- Carries a patient's strapped forearm and slides 38 mm along it while the wrist bends.
- Datum: rear face of the front rod block, midway between the rods, on their axis.
- Two 5 mm rods, 40 mm apart. The plate runs on four ball bushings, 5 x 10 x 15 mm, which must stay in line.
- Behind the datum, the middle block fills 68.5 to 75.5 mm and the last begins at 130; the plate stops on these two. Blocks reach 24.6 mm to each side, and 4.5 mm above the axis at the rods.
- An 8 mm spring on each rod pushes forward from the middle block and needs 51.5 mm at the front stop.
- The base lies 7 mm below the axis; a hinge begins 7.5 mm ahead of the datum.
- On top: a cushion 124 x 68 mm, and a strap 75 x 1.5 mm centred 64.5 mm back.
- Loads: 25 N of arm; 105 N at each front bushing.
- 10,000 a year.

The bushings and the two stops set the underside. Each bushing sits in a lug 16.5 mm long: 15 for the bushing and 1.5 for a shoulder. The rear lugs travel between the middle and last blocks, and 130 − 75.5 − 16.5 leaves exactly 38 mm.

The lugs reach 6.5 mm below the axis, 0.5 mm clear of the base. Seats of 9.92 mm grip the 10 mm bushings, which go in from the plate's two ends. Their way in is cut under the rim, and this also clears the front block.

Four ribs, 11 mm deep, run along the plate outside the blocks and keep the bushings in line under the tilting load.

The plate is 150 × 100 mm with a 3 mm skin, moulded in ABS; side cores form the seats. Slots 81 × 5 mm take the strap, which wraps round the plate's edge. An extra rib stiffens the bar outside each slot, where the strap pulls.

The model, in CadQuery:

```python
"""Forearm plate, the way up it is used: x points ahead and z up. The brief's datum lies at (-19.5, 0, 15)."""

import math
import cadquery as cq

DRAFT = 1
LEAD_IN = 0.4
SIDES = (1, -1)
HINGE_X = -8
KNUCKLE_R = 4
SKIN = 3
RIM = 3
PLATE_RIB = 2
EDGE_R = 2
PLATE_X, PLATE_L, PLATE_W, PLATE_R, PLATE_LOW, PLATE_TOP = -88, 150, 100, 10, 19, 24
PLATE_UNDER = PLATE_TOP - SKIN
ARM_STRAP_X = -84
ARM_STRAP_W = 75
ARM_SLOT_Y, ARM_SLOT_W = 39.5, 5
CUSHION_W = 68
TRAVEL = 38  # the wrist moves back 36 at full lift
ROD_Y = 20
ROD_Z = 15
ROD_L = 144
ROD_FRONT = HINGE_X - KNUCKLE_R - 0.5
ROD_REAR = ROD_FRONT - ROD_L
BUSH_L = 15
BUSH_SEAT_D = 9.92
LUG_R, LUG_SHOULDER, LUG_HOLE_D, LUG_WAY_D, LUG_GAP = 6.5, 1.5, 5.6, 10.4, 0.5
LUG_L = BUSH_L + LUG_SHOULDER
BEAMS_Y, BEAM_X, BEAM_L, BEAM_LOW = (27, CUSHION_W / 2), -80, 124, 10  # deep ribs that keep the bushings in line
BLOCK_T = 7
LUG_X = [ROD_FRONT - BLOCK_T - LUG_GAP - LUG_L / 2, ROD_REAR + BLOCK_T + TRAVEL + LUG_L / 2]


def both(x, y):
    return [(x, s * y) for s in SIDES]


def lean(height, angle=DRAFT):
    return height * math.tan(math.radians(angle))


def arm_slots():
    return (
        cq.Workplane("XY", origin=(0, 0, PLATE_LOW))
        .pushPoints(both(ARM_STRAP_X, ARM_SLOT_Y))
        .slot2D(ARM_STRAP_W + ARM_SLOT_W + 1, ARM_SLOT_W)
        .extrude(PLATE_TOP - PLATE_LOW, taper=DRAFT)
    )


def block(length, width, height, draft=DRAFT):
    """A drafted rib or block that stands on its wide end; a negative height hangs."""
    return (
        cq.Workplane("XY")
        .workplane(invert=height < 0)
        .rect(length, width)
        .extrude(abs(height), taper=draft)
    )


def lug(radius, root, thickness):
    """A round-ended lug about the y axis, with its root at the height given; it is drafted all round."""
    way, flare = math.copysign(1, root), radius + lean(abs(root))
    eye = (
        cq.Workplane("XZ")
        .moveTo(-radius, 0)
        .lineTo(-flare, root)
        .lineTo(flare, root)
        .lineTo(radius, 0)
        .threePointArc((0, -way * radius), (-radius, 0))
        .close()
        .extrude(thickness, both=True)
    )
    drafted = block(4 * radius, thickness, -way * (abs(root) + radius + 1), 0.5)
    return eye.intersect(drafted.translate((0, 0, root)))


def turned(profile):
    """A solid of revolution about z from its profile (radius, z)."""
    return cq.Workplane("XZ").polyline(profile).close().revolve(360, (0, 0, 0), (0, 1, 0))


def plate_outline(inset=0):
    return (
        cq.Sketch()
        .rect(PLATE_L - 2 * inset, PLATE_W - 2 * inset)
        .vertices()
        .fillet(PLATE_R - inset)
    )


def bush_seats(side, way=PLATE_L / 2):
    """The seats of the two front (1) or rear (-1) bushings, each with its shoulder, its lead-in and its way in under the rim."""
    seat, mouth, hole = BUSH_SEAT_D / 2, LUG_WAY_D / 2, LUG_HOLE_D / 2
    pin = turned([(0, -way), (mouth, -way), (mouth, 0.2), (seat, 0.2 + LEAD_IN), (seat, BUSH_L), (hole, BUSH_L), (hole, LUG_L + 1), (0, LUG_L + 1)])
    pin = pin.rotate((0, 0, 0), (0, 1, 0), -90 * side)
    return [pin.translate((x, y, ROD_Z)) for x, y in both(LUG_X[side < 0] + side * LUG_L / 2, ROD_Y)]


plate = (
    cq.Workplane("XY", origin=(PLATE_X, 0, PLATE_LOW))
    .placeSketch(plate_outline())
    .extrude(PLATE_TOP - PLATE_LOW, taper=DRAFT)
    .faces(">Z")
    .edges()
    .fillet(EDGE_R)
)

# ribbed underside
pockets = (
    plate_outline(RIM)
    .push([(0, 0)])
    .rect(PLATE_L, PLATE_RIB, mode="s")
    .push(both(0, ARM_SLOT_Y + ARM_SLOT_W / 2 + RIM / 2 - 0.1))  # they stiffen the bars on which the strap pulls
    .rect(PLATE_L, RIM, mode="s")
)
plate = plate.cut(
    cq.Workplane("XY", origin=(PLATE_X, 0, PLATE_LOW))
    .placeSketch(pockets)
    .extrude(PLATE_UNDER - PLATE_LOW)
)
plate = plate.cut(arm_slots())

beam = block(BEAM_L, PLATE_RIB, BEAM_LOW - PLATE_UNDER, 0.5)
for beam_y in BEAMS_Y:
    for x, y in both(BEAM_X, beam_y):
        plate = plate.union(beam.translate((x, y, PLATE_UNDER)))

rod_lug = lug(LUG_R, PLATE_UNDER - ROD_Z, LUG_L).rotate((0, 0, 0), (0, 0, 1), 90)
for lug_x in LUG_X:
    for x, y in both(lug_x, ROD_Y):
        plate = plate.union(rod_lug.translate((x, y, ROD_Z)))

for s in SIDES:
    for seat in bush_seats(s):
        plate = plate.cut(seat)

result = plate
```
